A fibre cassette has two trunk positions at its rear and uses one. Close the other against dust and stray plugs.

Take the seat's axis and the mid-plane of its pocket as datum. The pocket is 17.2 wide and 2.4 long, and open at the top. Its walls end level with the axis and have a gap 14.8 wide in the middle. The cassette's rear wall starts 8.3 behind the mid-plane and ends at about 10.3; its notch is 13.05 wide. Both the gap and the notch have their floor 4.8 below the axis.

Two barbs, 3.8 wide, stand 5.4 behind the mid-plane, one each side. They reach in to 6.5 from the axis, where their undersides are 2.85 above it, and rise outward at 15 degrees.

The piece drops in from above. Somebody may push a plug against it with 50 N. Indoor air, V-0 plastic. 50,000 a year.

This is a plug for a hole, so it should be light, cheap and quick to press in. I make it a moulded cup in PC-ABS V0, drawn along its axis, with its closed end, 1.5 mm thick, toward the outside.

The body is 12.85 x 9.6 mm at the flange and has 0.5 degrees of draft, so it fills the 13.05 notch with about 0.2 a side. A flange of 17 x 6.4 x 2.2 drops into the pocket and takes the 50 N push. It bears on the pocket wall over 1.1 x 3.2 mm each side, about 7 MPa.

A cheek each side reaches 7.3 from the axis and goes under the barb. Its edges slope 15 degrees like the barb's underside, so lifting pulls the two together. The cheeks stop 7.9 behind the mid-plane, clear of the rear wall.

The hollow has 1 degree of draft and keeps the end and the walls above and below near 1.5 mm, so the end doesn't sink. At the cheeks the sides are about 2.4 mm thick and may sink a little, but that is inside the cassette.

The model, in FreeCAD:

```python
"""Blank. Closes the spare MPO seat. The origin is on the seat's axis, in the pocket's mid-plane; z points to the rear and y up."""

from math import cos, radians, tan
import FreeCAD as App
import Part
from FreeCAD import Vector

WALL, DRAFT, RIB_DRAFT = 1.5, 1, 0.5
BARB_SLOPE = 15
ADAPTER_W = 12.85
FLANGE_T = 1.1
MPO_ADAPTER_H = 9.6
MPO_HALF = 10.3
MPO_FLANGE_W = 17
MPO_FLANGE_H = 6.4
CHEEK_X = 7.3
CHEEK_H = 5.6
CHEEK_L = 7.9


def lean(length, angle=DRAFT):
    return length * tan(radians(angle))


def rect(width, height, z):
    """The corners of a rectangle centred on the z axis."""
    x, y = width / 2, height / 2
    return [Vector(-x, -y, z), Vector(x, -y, z), Vector(x, y, z), Vector(-x, y, z)]


def frustum(bottom, top):
    """The flat-sided solid between two polygons whose edges are parallel in pairs."""
    outlines = [bottom, top]
    for i in range(len(bottom)):
        outlines.append([bottom[i - 1], bottom[i], top[i], top[i - 1]])
    faces = [Part.Face(Part.makePolygon(points + points[:1])) for points in outlines]
    return Part.Solid(Part.Shell(faces))


def cheek_section(z):
    """The corners of the right cheek at height z, drawn in by its draft."""
    inset = lean(z, RIB_DRAFT)
    inner, outer = CHEEK_X - WALL + inset, CHEEK_X - inset
    edge = CHEEK_H / 2 - inset / cos(radians(BARB_SLOPE))
    waist = edge - lean(CHEEK_X - inner, BARB_SLOPE)
    tip = edge - lean(CHEEK_X - outer, BARB_SLOPE)
    return [Vector(inner, -waist, z), Vector(outer, -tip, z), Vector(outer, tip, z), Vector(inner, waist, z)]


def mpo_shell():
    """The outside of the body, with a cheek each side, whose edges slope back to take the seat's barbs."""
    cheek = frustum(cheek_section(0), cheek_section(CHEEK_L))
    inset = lean(MPO_HALF, RIB_DRAFT)
    body = frustum(
        rect(ADAPTER_W, MPO_ADAPTER_H, 0),
        rect(ADAPTER_W - 2 * inset, MPO_ADAPTER_H - 2 * inset, MPO_HALF),
    )
    return body.multiFuse([cheek, cheek.mirror(Vector(0, 0, 0), Vector(1, 0, 0))])


def mpo_pocket():
    """The tapered pocket, with a conical round in each corner."""
    width, height = ADAPTER_W - 2 * WALL, MPO_ADAPTER_H - 2 * WALL
    radius = WALL / 2
    depth = MPO_HALF + FLANGE_T - WALL
    inset = lean(depth)
    bottom, top = -FLANGE_T, MPO_HALF - WALL
    flat_x, flat_y = width - 2 * radius, height - 2 * radius

    across = frustum(rect(width, flat_y, bottom), rect(width - 2 * inset, flat_y, top))
    upright = frustum(rect(flat_x, height, bottom), rect(flat_x, height - 2 * inset, top))
    corners = []
    for x, y, angle in [(1, 1, 0), (-1, 1, 90), (-1, -1, 180), (1, -1, 270)]:
        corner = Part.makeCone(radius, radius - inset, depth, Vector(0, 0, 0), Vector(0, 0, 1), 90)
        corner.rotate(Vector(0, 0, 0), Vector(0, 0, 1), angle)
        corner.translate(Vector(x * flat_x / 2, y * flat_y / 2, bottom))
        corners.append(corner)
    return across.multiFuse([upright] + corners).removeSplitter()


plate = Part.makeBox(
    ADAPTER_W, MPO_ADAPTER_H, FLANGE_T, Vector(-ADAPTER_W / 2, -MPO_ADAPTER_H / 2, -FLANGE_T)
)
flange = Part.makeBox(
    MPO_FLANGE_W, MPO_FLANGE_H, 2 * FLANGE_T, Vector(-MPO_FLANGE_W / 2, -MPO_FLANGE_H / 2, -FLANGE_T)
)

result = mpo_shell().multiFuse([plate, flange]).cut(mpo_pocket()).removeSplitter()
Part.show(result)
```
